Two parallel rods carry the sliding jaws of a small air gripper; this is the design of one.

- It spans two end plates, 28 mm apart between inner faces and 2 mm thick. Their holes are 2.5 mm, countersunk to 3.1 mm on both sides. The rod mustn't stand out of them.
- It has to stay in place endways without its own fasteners, and mustn't hold the plates off the body.
- Three PTFE-lined bushes of 3.02 mm bore slide on it, 2.5 mm each way, for 2 million cycles.
- A jaw's finger presses along the rod with up to 23 N, 21 mm above it; the jaw is driven 4.5 mm below it.
- At assembly it is pushed endways through the bushes while the jaws lie up to 0.3 mm too low.
- Moulding shop air, some dust. 6,000 a year.

Linings last on a hard, smooth surface that doesn't rust, so the rod is 420 stainless, turned soft, then hardened and ground. It runs at 2.99 mm, which leaves 0.03 mm of play in the bushes. Bending is modest for hardened steel: 23 × 25.5 = 587 N mm over a section modulus of 2.6 mm³ gives at most 226 MPa.

Both ends step down to 2.47 mm journals. The step is a 20° cone, which does two jobs. It traps the rod between the plates' countersinks, and it lifts the low jaws as the rod goes through the bushes. Over the cones the rod is 28.5 mm long, which leaves about 0.2 mm of end play, so the plates always seat on the body. The whole rod is 31.6 mm long and ends 0.2 mm below each plate's outer face.

CAD program (CadQuery, mm):

```python
"""Guide rod. Along z, about its middle; the cones lie between the plates."""

import math
import cadquery as cq

SLIDE_PLAY = 0.03  # rods in their bushes and in the plates
ROD_D = 3
ROD_END_D = 2.5
ROD_L = 31.6
ROD_END_CHAMFER = 0.2
ROD_BODY_L = 28.5  # over its two cones; 0.2 of end play lets the plates seat on the body
ROD_CONE = 20  # degrees: it lifts the jaws and leads the rod into the bushes
BUSH_EASE = 0.02  # its seat over H7, which halves the hoop stress in the jaw's thin wall; its bore follows
BUSH_BORE_D = ROD_D + BUSH_EASE
ROD_RUN_D = BUSH_BORE_D - SLIDE_PLAY  # 3 f7
ROD_JOURNAL_D = ROD_END_D - SLIDE_PLAY
ROD_CONE_L = (ROD_RUN_D - ROD_JOURNAL_D) / 2 / math.tan(math.radians(ROD_CONE))


def rod_outline():
    """(radius, z) along half a rod, from its middle over the cone to the journal's end."""
    run, journal, cone = ROD_RUN_D / 2, ROD_JOURNAL_D / 2, ROD_BODY_L / 2
    return [(run, cone - ROD_CONE_L), (journal, cone), (journal, ROD_L / 2)]


end = [*rod_outline(), (0, ROD_L / 2)]
result = (
    cq.Workplane("XZ")
    .polyline([*[(r, -z) for r, z in reversed(end)], *end])
    .close()
    .revolve(360, (0, 0), (0, 1))
    .faces("<Z or >Z")
    .edges()
    .chamfer(ROD_END_CHAMFER)
)
```
